Grip is what limits this robot, so the tyre matters. It fits an aluminium wheel with a seat 21 mm in diameter and 20 mm wide, between two flanges of 25 mm. The axle should ride 14 to 15.5 mm above a smooth indoor track.

Each wheel carries about 1 N, turns at up to 4,000 rpm and sees at most 31 mN m. The tyre must not lift or slip on its seat. It also has to come off and go back on by hand, over a flange, because the wheel's fixing screw is underneath. We need 400 a year.

Silicone of 30 Shore A is soft enough to grip a smooth track and to stretch over the 25 mm flange by hand. It is cured in a two-part ring mould that parts at one shoulder, which keeps the flash off the tread.

Stretch holds it, so it can be rolled off again without glue. The bore is moulded at 19 mm for the 21 mm seat and presses with about 39 kPa. At 4,000 rpm the spin takes away about a third of that. The remaining 26 kPa over 1,320 mm² is 34 N; with a friction of 0.5 at 10.5 mm radius it holds about 180 mN m, well over the 31 needed.

The tyre is 20 mm wide to fill the seat. It is moulded at 29 mm outside and grows to about 30.3 mm when fitted, which keeps the axle within its height. The shoulders are rounded by 0.6 mm.

CAD program (OpenSCAD, mm):

```openscad
// Tyre. Moulded smaller than its seat: at 30 Shore A it presses with 39 kPa, three times what 4000 rpm takes away.

$fn = 96;

seat_d = 21;
tyre_d = 29;
tyre_w = 20;
tyre_edge = 0.6;
tyre_stretch = 2;
eps = 0.01;

// Drawn as moulded; on its seat the tread grows by about 1.3 in diameter
module tyre() {
    difference() {
        rotate_extrude()
            intersection() {
                // Rounded across the full diameter, then halved at the axis
                translate([-tyre_d / 2, 0])
                    offset(r = tyre_edge) offset(delta = -tyre_edge)
                        square([tyre_d, tyre_w]);
                square([tyre_d, tyre_w]);
            }
        translate([0, 0, -eps])
            cylinder(d = seat_d - tyre_stretch, h = tyre_w + 2 * eps);
    }
}

tyre();
```
